A spring-closed holding brake needs a plate that its magnet draws back to free a friction disc. Angles and diameters are about the shaft's axis.

- Magnet: pole rings from 22 to 36 mm and from 50 to 66 mm across. Stroke: 0.2 mm.
- Six springs of 40 N push it off the magnet, on a 58 mm circle at 30, 90, 150 degrees and so on.
- Friction disc: rubs from 40 to 52 mm across and puts 2 N m on the plate.
- Three fixed spacers, 5 mm thick, pass it on the 58 circle at 0, 120 and 240 degrees and must keep it from turning.
- Screws with 5.5 mm heads go in past it at 60, 180 and 300 degrees.
- A turning hub, 25.8 mm across its corners, runs through its middle.
- 20,000 a year.

The plate must carry flux and rub flat, so it is mild steel, blanked in a compound die and ground on both faces.

Its thickness follows from the flux. The inner pole covers π/4 × (36² − 27²) = 445 mm² of plate. At that pole's edge the flux turns outward through π × 36 × 3.8 = 430 mm², only 3% less, so 3.8 mm hardly throttles it.

The outside matches the magnet's 66 mm. The 27 mm bore clears the hub by 0.6 mm all round.

Three open notches 5.2 mm wide slide on the spacers and take the torque: 2 N m at a radius of 29 mm is about 23 N on each. Three more, 6.4 mm wide, let the screw heads and the driver past. The springs press on the full metal between the notches.

The model, in FreeCAD:

```python
"""Brake armature."""

import FreeCAD as App
import Part
from FreeCAD import Vector

BRAKE_D = 66
BRAKE_CIRCLE = 58
MOUNT_ANGLES = (60, 180, 300)
SPACER_ANGLES = (0, 120, 240)
BRAKE_PLATE_T = 3.8
BRAKE_PLATE_BORE = 27
GUIDE_NOTCH, DRIVER_NOTCH = 5.2, 6.4


def notch(angle, width):
    r = width / 2
    inner = BRAKE_CIRCLE / 2
    outer = BRAKE_D - inner
    arc = Part.Arc(Vector(inner, r, 0), Vector(inner - r, 0, 0), Vector(inner, -r, 0)).toShape()
    sides = Part.makePolygon([
        Vector(inner, -r, 0),
        Vector(outer, -r, 0),
        Vector(outer, r, 0),
        Vector(inner, r, 0),
    ])
    profile = Part.Face(Part.Wire([arc] + sides.Edges))
    return profile.extrude(Vector(0, 0, thickness)).rotated(Vector(0, 0, 0), Vector(0, 0, 1), angle)


ARMATURE_NOTCHES = [(a, GUIDE_NOTCH) for a in SPACER_ANGLES] + [(a, DRIVER_NOTCH) for a in MOUNT_ANGLES]
thickness = BRAKE_PLATE_T

plate = Part.makeCylinder(BRAKE_D / 2, thickness)
plate = plate.cut(Part.makeCylinder(BRAKE_PLATE_BORE / 2, thickness))
for angle, width in ARMATURE_NOTCHES:
    plate = plate.cut(notch(angle, width))

result = plate.removeSplitter()
Part.show(result)
```
